A swivel caster has to hang under the narrow lower edge of a robot's steel arm, and this part joins the two. The arm's edge is 19 mm wide and has two M10 threads, 20 mm deep, 22 mm ahead of and behind the swivel axis. The caster's top is 90 mm square and 8 mm thick, with four 9 mm holes on a 70 mm square about the same axis; it must seat flat, and its screws go in from below. The caster carries up to 1.8 kN, and its wheel touches the floor 22 mm from the swivel axis, in any direction. Indoor use; 3,000 a year.

The caster's holes stand 35 mm to each side of an edge only 19 mm wide, so a plate has to spread the joint. I make it 90 mm square like the caster's top, laser-cut from S355.

Thickness follows from the screws. At 12.7 mm, an M8 x 20 screw through the caster's 8 mm top gets 12 mm of thread, with no nuts above. The M10 screws are countersunk from below, so the caster seats flat over their heads; the sinks are 5.7 mm deep and leave 7 mm of steel.

When the wheel trails sideways, 1.8 kN acts 12.5 mm outside the arm's edge. The two M10 screws, 9.5 mm from that edge, then share 2.4 kN, which they hold easily. Threads and sinks are cut in a jig, and the plate is zinc-coated.

The model, in FreeCAD:

```python
"""Front caster plate."""

import FreeCAD as App
import Part
from FreeCAD import Vector

SIDES = (1, -1)


def grid(dx, dy, centre=(0, 0)):
    return [(centre[0] + i * dx / 2, centre[1] + j * dy / 2) for i in SIDES for j in SIDES]


T13 = 12.7
CLEAR = {3: 3.4, 4: 4.5, 5: 5.5, 6: 6.6, 8: 9, 10: 11}
CASTER_TOP = (90, 8)
CASTER_BOLTS = grid(70, 70)
NOSE_BOLTS = [(0, -22), (0, 22)]


def drilled(points, d, depth):
    return [Part.makeCylinder(d / 2, depth + 1, Vector(x, y, -0.5)) for x, y in points]


def countersunk(points, d, depth):
    """Clearance holes with their heads sunk into the underside."""
    head, r = 1.12 * d, CLEAR[d] / 2
    tools = drilled(points, CLEAR[d], depth)
    for x, y in points:
        tools.append(Part.makeCone(head + 0.5, r, head - r + 0.5, Vector(x, y, -0.5)))
    return tools


side = CASTER_TOP[0]
plate = Part.makeBox(side, side, T13, Vector(-side / 2, -side / 2, 0))
corners = [e for e in plate.Edges if abs(e.Length - T13) < 1e-6]
plate = plate.makeFillet(8, corners)
plate = plate.cut(drilled(CASTER_BOLTS, 8, T13))
plate = plate.cut(countersunk(NOSE_BOLTS, 10, T13))

result = plate.removeSplitter()
Part.show(result)
```
